A simulator's lower deck hangs from its front beam, but the hanger and its diagonal brace must stand 80 mm behind that beam to clear the moving legs, so something has to bridge the gap. Measured outward from the machine's middle, the hanger covers 545 to 625 mm and the brace's end 477 to 533; the hanger is held by M8 screws at two heights 40 mm apart and the brace by one at the lower height, level with the two slots in the rear of the 80 mm high beam. In motion the hanger pulls down with about 1,000 N, and six such bridges are needed a year.

The gap is exactly two cells of a 40 mm grid, so a length of 80 × 80 slotted profile fills it with no machined faces. Its rear slots lie at the right heights for hanger and brace, which can then be shifted sideways when the deck is squared up.

I saw it 240 mm long and centre it at 555 mm. Four 9 mm holes, 200 mm apart along the block and 40 in height, take long M8 screws into the front beam. They fall at 455 and 655 mm, so 23 mm washers stay clear of brace and hanger. With 5 kN in each screw, which spares the slot's lips, friction holds about 4 × 5 × 0.15 = 3 kN against the 1 kN pull. 6063-T6 profile needs only sawing and drilling here.

The model, in CadQuery:

```python
"""Hanger block."""

import cadquery as cq

SIDES = (-1, 1)
CLEAR = {3: 3.4, 4: 4.5, 5: 5.5, 6: 6.6, 8: 9, 10: 11, 16: 17.5}
GRID = 40
PROFILE_CORNER = 3
CORE = 6.8
SLOT = 8
SLOT_LIP = 3.5
SLOT_WIDE = 20
SLOT_DEEP = 12.5
PROFILE_WALL = 2
BLOCK_LONG = 240
BLOCK_SCREW = 100


def cells(n):
    return [GRID * (k - (n - 1) / 2) for k in range(n)]


def profile(wide, high):
    """Slotted profile of wide x high cells, across x."""
    half, under, floor = GRID / 2, GRID / 2 - SLOT_LIP, GRID / 2 - SLOT_DEEP
    shoulder = SLOT_WIDE / 2 + PROFILE_WALL
    slot = [(half + 1, SLOT / 2), (under, SLOT / 2), (under, SLOT_WIDE / 2), (shoulder, SLOT_WIDE / 2), (floor, floor - PROFILE_WALL)]
    void = [(half, half - PROFILE_WALL), (shoulder, half - PROFILE_WALL), *slot[3:]]
    chamber = half - PROFILE_WALL - shoulder
    s = (
        cq.Sketch()
        .rect(wide * GRID, high * GRID)
        .vertices()
        .fillet(PROFILE_CORNER)
        .reset()
        .rarray(GRID, GRID, wide, high)
        .circle(CORE / 2, mode="s")
        .reset()
    )
    for y in cells(wide):
        for z in cells(high):
            for turn, (dy, dz) in {0: (1, 0), 90: (0, 1), 180: (-1, 0), 270: (0, -1)}.items():
                inner = abs(y + GRID * dy) < wide * half and abs(z + GRID * dz) < high * half
                side = void if inner else slot
                outline = [*side, *[(u, -v) for u, v in side[::-1]], side[0]]
                place = cq.Location(cq.Vector(y, z, 0), cq.Vector(0, 0, 1), turn)
                s = s.push([place]).polygon(outline, mode="s").reset()
    s = (
        s.rarray(wide * GRID - 2 * PROFILE_WALL - chamber, high * GRID - 2 * PROFILE_WALL - chamber, 2, 2)
        .rect(chamber, chamber, mode="s")
        .reset()
    )
    if wide > 1 and high > 1:
        s = s.rect(2 * SLOT_DEEP, 2 * SLOT_DEEP, mode="s")
    return s


long = BLOCK_LONG
wide = 2
high = 2
across = [(s * BLOCK_SCREW, z) for s in SIDES for z in cells(2)]

block = cq.Workplane("YZ", origin=(-long / 2, 0, 0)).placeSketch(profile(wide, high)).extrude(long)
holes = cq.Workplane("XZ", origin=(0, wide * GRID / 2, 0)).pushPoints(across).circle(CLEAR[8] / 2).extrude(wide * GRID)

result = block.cut(holes)
```
